Children plug small sensor blocks into the back of a robot, and this is the block's outer body. Blocks stand in a row at a 30 mm pitch, in a bay 42.6 mm wide; the robot's head lies toward -x. From the block's underside at z = 0, a floor plate 2.4 mm thick closes it; a circuit board lies above with its top at z = 4.6 and holes for 2 mm screws at (7, 13.5) and (-7, -13.5).

A milky light guide bridges the inside. It shows as a 16.2 mm square at the top, at z = 18.4, and as a pane 23.6 mm wide and up to z = 15.9 at each end, 20.65 mm from the middle. The body must keep it in place and show which way the block faces. It may be dropped, or pressed with 100 N. Four go on each robot, 40,000 a year.

The housing is moulded in ABS, which takes drops well and comes out in its final colour. It measures 29.7 x 42 x 18.5 mm, which leaves 0.3 mm between neighbours and 0.3 mm to each side of the bay.

The end windows are the main question for the mould. Closed windows would need slides; these run down to the lower edge, so the core forms them as it pulls out. That also lets the light guide go in from below, where the 2.4 mm roof stops it. The windows leave 0.1 mm round it.

Two bosses hang from the roof and end on the circuit board at z = 4.6. Screws from below draw floor, board and housing together, so no screw shows on top. Pilot holes that end at z = 13.5 are deep enough for the screws, but leave each boss solid, 4.5 mm thick, for the last 2.6 mm under the 2.4 mm roof, and the top is likely to sink there. So the pilots run on to the roof's underside at z = 16.1, where each boss meets the roof as a ring 1.5 mm thick, under two thirds of the roof's thickness. The two long upper edges are rounded to 4.5 mm for small hands, and a raised arrow shows which way the block faces.

The part in CadQuery (millimetres):

```python
"""Block housing."""

import cadquery as cq

PILOT_2 = 1.6
BLOCK_L, BLOCK_W, BLOCK_H, BLOCK_R, BLOCK_WALL = 29.7, 42, 18.5, 4.5, 2.4
TOP_WINDOW, END_WINDOW, END_WINDOW_TOP = 16.4, 23.8, 16
BLOCK_BOARD_Z = 3
BLOCK_SCREWS = [(7, 13.5), (-7, -13.5)]
BOARD_T = 1.6


def block_body(inset=0.0):
    """A block's outer body; with an inset, the room inside it."""
    body = (
        cq.Workplane("XY")
        .rect(BLOCK_L - 2 * inset, BLOCK_W - 2 * inset)
        .extrude(BLOCK_H - inset, taper=0.6)
        .edges(">Z and |Y")
        .fillet(BLOCK_R - inset)
    )
    if not inset:
        body = body.edges().filter(lambda e: abs(e.Center().y) > 10 and e.Center().z > 1).fillet(1)
    return body


def end_window():
    """The outline of a block's end windows, in XZ."""
    half, top = END_WINDOW / 2, END_WINDOW_TOP
    outline = (
        cq.Sketch()
        .polygon([(-half, 0), (half, 0), (half - top / 60, top), (top / 60 - half, top), (-half, 0)])
        .vertices(">Y")
        .fillet(2.5)
        .reset()
    )
    return cq.Workplane("XZ").placeSketch(outline)


def make_block_housing():
    top_window = (
        cq.Workplane("XY", origin=(0, 0, BLOCK_H))
        .rect(TOP_WINDOW, TOP_WINDOW)
        .extrude(-BLOCK_WALL)
        .edges("|Z")
        .fillet(3)
    )
    # the arrow that points to the head
    arrow = (
        cq.Workplane("XY", origin=(0, 0, BLOCK_H - 1.2))
        .polyline([(-9.2, -5), (-9.2, 5), (-13.2, 0)])
        .close()
        .extrude(1.5)
    )
    # screw bosses
    bosses = (
        cq.Workplane("XY", origin=(0, 0, BLOCK_BOARD_Z + BOARD_T))
        .pushPoints(BLOCK_SCREWS)
        .circle(2.1)
        .extrude(BLOCK_H - BLOCK_BOARD_Z - BOARD_T - 1, taper=-0.7)
    )
    return (
        block_body()
        .cut(block_body(BLOCK_WALL))
        .cut(end_window().extrude(BLOCK_W, both=True))
        .cut(top_window)
        .union(arrow)
        .union(bosses)
        # The pilots run up to the roof, so that it doesn't sink over solid bosses
        .cut(rounds(BLOCK_SCREWS, PILOT_2, BLOCK_BOARD_Z + BOARD_T, BLOCK_H - BLOCK_WALL, 0.5))
    )


def rounds(places, d, low, high, angle=0.7):
    """Posts or core pins of diameter d at low, tapering by angle toward high."""
    return (
        cq.Workplane("XY", origin=(0, 0, low))
        .pushPoints(places)
        .circle(d / 2)
        .extrude(high - low, taper=angle)
    )


result = make_block_housing()
```
